- Locks a lift-off motor unit onto the bearing housing of a benchtop bioreactor. Fingers alone tighten and release it.
- Distances from the drive axis: the housing's 316L spigot has its surface at 12.0 mm radius, with a groove 5 mm wide whose floor lies at 11.3 mm. Round it sits the motor's 304 neck, from 12 to 16 mm radius, tapped M4 x 0.7 right through, level with the groove's middle.
- The screw must hold the 4.5 N unit down if someone tugs its lead. A separate pin takes the motor's torque.
- Finger torque is about 0.25 N m.
- It leaves with the motor before steam sterilising, but meets splashed water and ethanol.
- 300 a year.

Fingers must reach this screw beside a 32 mm neck, so its shank is long. With the tip on the groove's floor, the head's underside stands 25.8 mm from the axis, 9.8 mm clear of the neck.

It is turned from brass bar, since brass does not gall in a stainless thread that is worked every batch. Chrome keeps it from tarnishing under water and ethanol.

The 4 mm tip enters the 5 mm groove with 0.5 mm to spare on each side. It reaches 0.7 mm below the spigot's surface, so the groove's edge stops the motor from lifting even when the screw is barely tight. One turn, 0.7 mm, brings it out, and two make sure.

At 0.25 N m the tip presses with 0.25 / (0.2 x 0.004) = 310 N. Over the thread's 7.7 mm² core that is 40 MPa, little for brass. The 15 mm head needs 0.25 / 0.015 = 17 N from each of two fingers, and its 6 mm thickness gives them a rim to hold. A smooth rim would not do: on wet chrome, with a friction of about 0.3, those 17 N take a squeeze of 17 / 0.3 = 57 N, more than many fingers can pinch. So the rim has a straight knurl of 0.8 mm pitch, 0.3 mm deep over the 4.8 mm between the chamfers, rolled before plating. Where skin presses on the knurl's 45 degree flanks, it grips with (1 + 0.3) / (1 - 0.3) = 1.86 times the squeeze. Even if only a quarter of the squeeze falls there and the rest on the crests, that makes 0.25 x 1.86 + 0.75 x 0.3 = 0.69, and 17 / 0.69 = 25 N is enough.

The part in OpenSCAD (millimetres):

```openscad
// Thumb screw. Its tip is at z = 0, which lies 11.3 mm from the drive axis when the screw is tight; z points outward, to the head.

$fn = 96;

// The (radius, z) corners of the turned outline, with its chamfers.
THUMB = [
    [4 / 2 - 0.5, 0],
    [4 / 2, 0.5],
    [4 / 2, 14.5],
    [15 / 2 - 0.6, 14.5],
    [15 / 2, 14.5 + 0.6],
    [15 / 2, 20.5 - 0.6],
    [15 / 2 - 0.6, 20.5]
];

// The straight knurl on the head's rim, rolled before plating; 59 grooves give it a pitch of 0.8.
KNURLS = 59;
KNURL_DEPTH = 0.3;

// Half the section of a turned piece, closed along the axis.
module section(outline) {
    polygon(concat(
        [[0, outline[0][1]]],
        outline,
        [[0, outline[len(outline) - 1][1]]]
    ));
}

// The knurl's grooves, seen along the axis; their flanks stand at 45 degrees.
module grooves() {
    for (k = [0 : KNURLS - 1])
        rotate(k * 360 / KNURLS) translate([15 / 2, 0])
            polygon([[-KNURL_DEPTH, 0], [0.05, -KNURL_DEPTH - 0.05], [0.05, KNURL_DEPTH + 0.05]]);
}

module screw() {
    difference() {
        rotate_extrude() section(THUMB);
        translate([0, 0, 14]) linear_extrude(height = 7) grooves();  // they run out in the head's chamfers
    }
}

screw();
```
